- Four of these raise the deck of a hospital cart carrier, each on its own turning steel screw, Tr 20 × 4, at 150 rpm.
- Deck and cart weigh 5.4 kN. If the deck rocks, two nuts carry it all, with an off-centre cart up to 3.5 kN on one, always downward.
- The deck stands on a steel sleeve above each nut: 50 mm outside, 28 mm bore, three M5 threads on a 39 mm circle in its lower end. The nut must not turn in it.
- Two proximity switches, one near each end of the stroke, look at one of the nuts from the side, their faces 31 mm from the screw's axis; they detect any metal, bronze too, up to 4 mm away.
- A 55 mm bellows end rests against the underside.
- Technicians grease the thread in place through an M6 nipple, reached from the side.
- Stroke 88 mm, lint in the air. 480 a year.

The thread slides under load against steel and is greased only now and then, so the nut is phosphor bronze, turned from bar.

It is 40 mm long. Both mouths are countersunk to 21 mm, past the thread's root, so the thread ends without a feather edge. That leaves 35 mm, or 8.75 turns of 113 mm² each: 3,500 N over 990 mm² is 3.5 MPa, moderate for bronze at this slow speed.

The flange is at the bottom. The sleeve stands on it, so the load presses the joint together and the three M5 screws mainly stop it turning. Their heads lie in 5.5 mm counterbores, clear of the bellows. A 27.8 mm neck centres the nut in the sleeve.

At 58 mm the flange is wider than the sleeve and passes the switches at 2 mm. It is 12 mm thick, which gives room for the M6 thread in its rim, between two screws. A 3 mm hole leads the grease to the thread's root.

The model, in build123d:

```python
"""Lift nut."""

import math
from build123d import *

LEAD = 4
SCREW_D = 20
NUT_BORE = 16
SLEEVE_PCD = 39
BUSH = (28, 30)
NUT_L = 40
NUT_D = 58
NUT_FLANGE = 12
NUT_SINK = 2.5  # both mouths are countersunk past the thread's root, so that its ends run out without a feather edge
GREASE_NIPPLE_D = 6  # thread, major diameter
CLEAR = {3: 3.4, 4: 4.5, 5: 5.5, 6: 6.6, 8: 9, 10: 11}  # ISO 273
BASE = (Align.CENTER, Align.CENTER, Align.MIN)
TOP = (Align.CENTER, Align.CENTER, Align.MAX)


def tan(angle):
    return math.tan(math.radians(angle))


def polar(r, angle, centre=(0, 0)):
    return (centre[0] + r * math.cos(math.radians(angle)), centre[1] + r * math.sin(math.radians(angle)))


def circle_of(pcd, count, start=0, centre=(0, 0)):
    return [polar(pcd / 2, start + 360 * k / count, centre) for k in range(count)]


def boss(d, z0, z1, points=((0, 0),), mode=Mode.ADD):
    with Locations(*[(x, y, z0) for x, y in points]):
        Cylinder(d / 2, z1 - z0, align=BASE, mode=mode)


def bore(d, z0, z1, points=((0, 0),)):
    boss(d, z0, z1, points, Mode.SUBTRACT)


def holes(d, points=((0, 0),), on=Plane.XY, depth=None):
    """Holes square to a plane: right through, or so deep behind it."""
    with Locations(*[on.location * Pos(x, y) for x, y in points]):
        Cylinder(d / 2, depth or 2000, align=TOP if depth else Align.CENTER, mode=Mode.SUBTRACT)


def outline(points, on=Plane.XY):
    with BuildSketch(on, mode=Mode.PRIVATE) as sketch:
        with BuildLine():
            Polyline(*points, close=True)
        make_face()
    return sketch.sketch


def chamfered(section):
    """The corners (radius, z) of a turned section that is given as (diameter, z) or (diameter, z, chamfer)."""
    corners, out = [Vector(p[0] / 2, p[1]) for p in section], []
    for k, (p, here) in enumerate(zip(section, corners)):
        beside = (corners[k - 1], corners[(k + 1) % len(corners)])
        out += [here + (q - here).normalized() * p[2] for q in beside] if len(p) > 2 else [here]
    return [(v.X, v.Y) for v in out]


def turned(section):
    revolve(outline(chamfered(section), Plane.XZ), Axis.Z)


LIFT_NUT = [(NUT_BORE, 0, NUT_SINK), (NUT_D, 0, 0.5), (NUT_D, NUT_FLANGE, 0.5), (BUSH[0] - 0.2, NUT_FLANGE), (BUSH[0] - 0.2, NUT_L, 0.5), (NUT_BORE, NUT_L, NUT_SINK)]
NIPPLE_ANGLE, NIPPLE_DEPTH, GREASE_WAY = 60, 9, 3
NIPPLE = Rot(0, 0, NIPPLE_ANGLE) * Pos(NUT_D / 2, 0, LEAD * (1 + NIPPLE_ANGLE / 360)) * Rot(0, 90, 0)  # in line with the root of the thread
NUT_GROOVE_TIP = 1.45


def trapezoidal_groove(root_r, open_r, tip, first, last):
    """A right-hand thread groove of 30 degrees; its turns start toward +x at first, and at every lead up to last."""
    wide = tip + 2 * abs(open_r - root_r) * tan(15)
    section = outline([(root_r, -tip / 2), (open_r, -wide / 2), (open_r, wide / 2), (root_r, tip / 2)], Plane.XZ)
    turn = sweep(section, Edge.make_helix(LEAD, LEAD, root_r), is_frenet=True, mode=Mode.PRIVATE)
    with Locations(*[(0, 0, first + k * LEAD) for k in range(int((last - first) / LEAD) + 1)]):
        add(turn, mode=Mode.SUBTRACT)


with BuildPart() as nut:
    turned(LIFT_NUT)
    holes(CLEAR[5], circle_of(SLEEVE_PCD, 3))
    bore(9.5, 0, 5.5, circle_of(SLEEVE_PCD, 3))
    holes(GREASE_NIPPLE_D, on=Plane(NIPPLE), depth=NIPPLE_DEPTH)
    holes(GREASE_WAY, on=Plane(NIPPLE), depth=NUT_D / 2)
    trapezoidal_groove(SCREW_D / 2 + 0.25, NUT_BORE / 2 - 0.5, NUT_GROOVE_TIP, -LEAD, NUT_L)

result = nut.part
```
